- Removable rear cover of a 400 V cabinet. It must need a tool to open.
- Datum: middle of the panel, seen from outside, x to the right.
- Opening: 800 mm between posts, from 302 below the datum to 303 above.
- Four lugs, 30 wide and 50 high, stand behind the side edges. Each takes an M8 screw, at ±386, ±215; the welded frame may put them 1 mm out.
- A 100 mm exhaust pipe passes through at x = 0, 243 above the datum. It stays connected when the panel comes off.
- A network socket at (130, 225) needs a 22.3 mm hole.
- The cover is earthed: an M5 stud for a 4 mm² wire is welded to its inside at (250, 260), and the stud's flange stays free of coating.
- The electrics need cooling air, let in low down.
- People brush past it. No other load.
- 20 a year.

This is a cover with no real load, so 1.5 mm DC01 is enough, laser cut, folded, dressed along its edges, given its earth stud and two press nuts, and coated with the stud and the nuts' threads masked. At 794 x 596 mm it leaves 3 mm at each side and 4 to 5 mm above and below.

The top and bottom edges are folded in 18 mm to stiffen the sheet. The sides stay flat, since flanges there would run into the lugs. The pipe's notch cuts through the top fold, and four air slots in the bottom edge, 87 mm wide and 5 high, cut through the bottom one, so the folds stiffen only the lengths between. The flat sheet will do: taken as a strip 490 mm high below the notch and 772 mm between screws, it gives about 17 mm under a push of 50 N, at 53 N/mm², and springs back. The nearest device is 117 mm behind it.

The screw holes are 10.5 mm for M8, which takes up the frame's error. A hex key is the tool that the cabinet asks for.

The pipe gets a notch 102 mm wide, open at the top, so the panel drops away from a pipe that stays connected. Low down, 24 slots of 80 x 6 mm give about 11,000 mm² for cooling air.

By itself, the notch leaves a hole on each side of the pipe's top, under the rail, that lets a 24 mm ball through. A 400 V cabinet must keep out fingers, and so a 12.5 mm ball (IP2X). A closing plate therefore covers both holes. It is a piece of its own, asked for in 1.5 mm galvanised steel, 150 wide and 58 high, with a half-round of 102 mm in its lower edge and two 4.5 mm holes at (±63, 270). It is set over the pipe from outside, from 243 to 301 above the datum, and two M4 x 6 button screws hold it in the panel's press nuts. That leaves 1 mm round the pipe and 2 mm under the rail. The plate stays uncoated, so that its screws earth it, and comes off before the panel. The model below is the panel alone, with its earth stud and the holes for the press nuts.

The part in build123d (millimetres):

```python
"""Rear panel. Covers the electrics; with the exhaust's notch, the network inlet and vents.
y runs inward from the posts' outer faces, which lie 2.5 mm outside the panel's own."""

from build123d import *

UP = (0, 0, 1)
RIGHT = (1, 0, 0)
BACK = (0, 1, 0)
SIDES = (-1, 1)
CUT = Mode.SUBTRACT


def grid(first, second):
    return [(a, b) for a in first for b in second]


def both(*sizes):
    return [side * size for size in sizes for side in SIDES]


def span(half, middle=0):
    return middle - half, middle + half


OVERSIZE = {5: 6.6, 6: 8, 8: 10.5}  # takes up the tolerance of the welded frame
SKIN_T = 1.5
LOWER_Z, LOWER_HALF_H, LOWER_HALF_W = 482, 298, 397  # middle and half sizes of doors and panels
PANEL_Y, PANEL_FLANGE = 2.5, 18
PANEL_SCREWS = grid(both(386), both(215))
PANEL_SLOTS, PANEL_SLOT_W = both(75, 292), 87
VENTS = grid(both(180, 280), range(-220, -119, 20))
NETWORK_INLET = (130, 225)
BUTTON_HOLE = 22.3
DUCT_Z = 725
DUCT_D = 100
CLINCH_HOLE = {4: 5.4}
PLATE_NUTS = grid(both(63), [270])  # press nuts for the plate that closes the notch above the pipe
EARTH_STUD, STUD_FLANGE = (250, 260), 1.5  # M5 x 10, welded to the inside and masked during coating


def seats(points, way):
    """Places at the points, with z along way."""
    return [Plane(Vector(p), z_dir=way).location for p in points]


def block(xs, ys, zs, mode=Mode.ADD):
    with Locations((min(xs), min(ys), min(zs))):
        Box(*(max(s) - min(s) for s in (xs, ys, zs)), align=Align.MIN, mode=mode)


def rounds(points, way, d, length, mode=Mode.ADD):
    with Locations(*seats(points, way)):
        Cylinder(d / 2, length, align=(Align.CENTER, Align.CENTER, Align.MIN), mode=mode)


def drill(points, way, d, depth):
    rounds(points, way, d, depth, CUT)


def outline(corners):
    """A sketch through corners (u, v) or (u, v, radius)."""
    with BuildSketch() as sketch:
        Polygon(*[c[:2] for c in corners], align=None)
        for u, v, *radius in corners:
            if any(radius):
                fillet(sketch.vertices().sort_by_distance((u, v, 0))[0], radius[0])
    return sketch.sketch


def rectangle(us, vs, radius=0):
    return [(us[0], vs[0], radius), (us[1], vs[0], radius), (us[1], vs[1], radius), (us[0], vs[1], radius)]


def prism(corners, axis, ends, mode=Mode.ADD):
    """Extrudes an outline in (y, z), (x, z) or (x, y) along the axis x, y or z."""
    plane, way = {"x": (Plane.YZ, RIGHT), "y": (Plane.XZ, BACK), "z": (Plane.XY, UP)}[axis]
    extrude(Pos(Vector(way) * min(ends)) * (plane * outline(corners)), max(ends) - min(ends), dir=way, mode=mode)


def folded(path, t):
    """The section of a sheet that lies left of the path. Bends are square, with an inside radius of one thickness."""
    ways = [(Vector(b) - Vector(a)).normalized() for a, b in zip(path, path[1:])]
    one, other = [], []
    for point, before, after in zip(path, [None, *ways], [*ways, None]):
        shift = sum((Vector(-w.Y, w.X) * t for w in (before, after) if w is not None), Vector())
        turn = 0 if before is None or after is None else round(before.cross(after).Z)
        one.append((*point, {0: 0, 1: 2 * t, -1: t}[turn]))
        other.append((point[0] + shift.X, point[1] + shift.Y, {0: 0, 1: t, -1: 2 * t}[turn]))
    return one + other[::-1]


def at_y(y, points):
    return [(x, y, z) for x, z in points]


def panel():
    low, high, back = -LOWER_HALF_H, LOWER_HALF_H, PANEL_Y + PANEL_FLANGE
    prism(folded([(back, high), (PANEL_Y, high), (PANEL_Y, low), (back, low)], SKIN_T), "x", span(LOWER_HALF_W))
    for x in PANEL_SLOTS:
        block(span(PANEL_SLOT_W / 2, x), (0, back), (low, low + 5), CUT)
    drill(at_y(PANEL_Y, PANEL_SCREWS), BACK, OVERSIZE[8], SKIN_T)


with BuildPart() as part:
    panel()
    prism(rectangle(span(DUCT_D / 2 + 1), (DUCT_Z - LOWER_Z - DUCT_D / 2 - 1, LOWER_HALF_H + 60), DUCT_D / 2), "y", (0, PANEL_Y + PANEL_FLANGE), CUT)
    drill(at_y(PANEL_Y, [NETWORK_INLET]), BACK, BUTTON_HOLE, SKIN_T)
    drill(at_y(PANEL_Y, PLATE_NUTS), BACK, CLINCH_HOLE[4], SKIN_T)
    for d, length in ((11, STUD_FLANGE), (5, 10)):
        rounds(at_y(PANEL_Y + SKIN_T, [EARTH_STUD]), BACK, d, length)
    with BuildSketch(Plane.XZ):
        with Locations(*VENTS):
            SlotOverall(80, 6)
    extrude(amount=-PANEL_Y - SKIN_T, mode=CUT)

result = part.part
```
